Two wooden plates, each 2.5 mm thick, turn side by side on a 2 mm axle and grip the end of a syringe plunger. This part goes between them, so that they can be clamped together without pinching the plunger. From the axle toward the syringe, the plunger's thumb disc, 17 mm across and 1.8 mm thick, has its middle at 5 mm. Beyond it run two crossed ribs, 10 mm wide and 1 mm thick; one lies in the plane of this part, the other square to it. The plates have clamping points at (14, −8) and (17.5, 8), and their outline runs from −11 to 22 mm and about 12 mm to each side. On the axle, the three layers together have 7.6 mm. The plunger pushes with about 25 N and pulls with about 12 N in misuse. 20,000 a year.

Two plates take 5 mm of the 7.6, which leaves 2.6 mm. A 2 mm plywood sheet fits: the stack keeps 0.3 mm at each side, and the 1 mm rib has 0.5 mm on both faces, so clamping can't pinch it.

The part is a fork, cut by laser. Its throat is 10.3 mm wide and straddles the rib that lies in its plane. A cross slot, 2.2 mm wide and 17.3 mm long before its arched ends, takes the thumb disc. The axle hole is 2.3 mm, so this layer turns with the others.

Both clamping points fall on the fork's arms, so the screws press on solid wood and not across a gap, where they would bend the plates. The holes are 1.8 mm, for a 2.3 mm tapping screw to bite, with at least 1.8 mm of wood beside them. The edge lies 1 mm inside that of the plates.

CAD program (CadQuery, mm):

```python
"""Clevis spacer. It straddles the plunger rib that lies in its plane, so that the screws clamp through solid wood."""

import cadquery as cq

PLY = 2.5
THIN_PLY = 2  # the sheet of this part
PLAY = 0.3  # added to the width of the thumb disc and of the rib
SLOT_PLAY, SLOT_BOW = 0.2, 0.5  # what a slot's default width has over a plate, and the arch at each end
PILOT = 1.8
RUNNING_HOLE = 2.3
CLEVIS_HALF = [(-11, 4), (-3, 5.5), (2.5, 12.5), (22, 11.5)]  # corners of its upper half
CLEVIS_ROUND = 3
CLEVIS_SCREWS = [(14, -8), (17.5, 8)]
DISC_AT, T_SLOT = 5, 2.2  # the middle and the width of the thumb disc's slot
SPACER_SETBACK = 1  # from the edge of the outer plates
BODY_SYRINGE = dict(bore=15, outside=17, length=83.5, flange=(32.5, 19), plunger=92, disc=17, rib=10, ml=10)


def bowed_slot(length, width=PLY + SLOT_PLAY):
    """Its straight sides lie along x, and its ends are arched."""
    x, y = length / 2, width / 2
    return (
        cq.Workplane("XY")
        .moveTo(-x, -y)
        .lineTo(x, -y)
        .threePointArc((x + SLOT_BOW, 0), (x, y))
        .lineTo(-x, y)
        .threePointArc((-x - SLOT_BOW, 0), (-x, -y))
        .close()
    )


thickness = THIN_PLY
screw_hole = PILOT
throat = BODY_SYRINGE["rib"] + PLAY
setback = SPACER_SETBACK

disc_slot = (
    bowed_slot(BODY_SYRINGE["disc"] + PLAY, T_SLOT)
    .extrude(thickness / 2, both=True)
    .rotate((0, 0, 0), (0, 0, 1), 90)
    .translate((DISC_AT, 0, 0))
)
rib_slot = (
    cq.Workplane("XY")
    .box(CLEVIS_HALF[-1][0], throat, thickness, centered=(False, True, True))
    .translate((DISC_AT, 0, 0))
)

corners = [(x, -y) for x, y in CLEVIS_HALF] + CLEVIS_HALF[::-1]
outline = cq.Wire.makePolygon([cq.Vector(x, y, 0) for x, y in corners], close=True)
outline = outline.fillet2D(CLEVIS_ROUND, outline.Vertices())

plate = (
    cq.Workplane("XY")
    .add(outline)
    .toPending()
    .offset2D(-setback)
    .extrude(thickness / 2, both=True)
    .cut(disc_slot)
    .cut(rib_slot)
)
plate = plate.faces(">Z").workplane(origin=(0, 0, 0)).hole(RUNNING_HOLE)
plate = plate.faces(">Z").workplane(origin=(0, 0, 0)).pushPoints(CLEVIS_SCREWS).hole(screw_hole)

result = plate
```
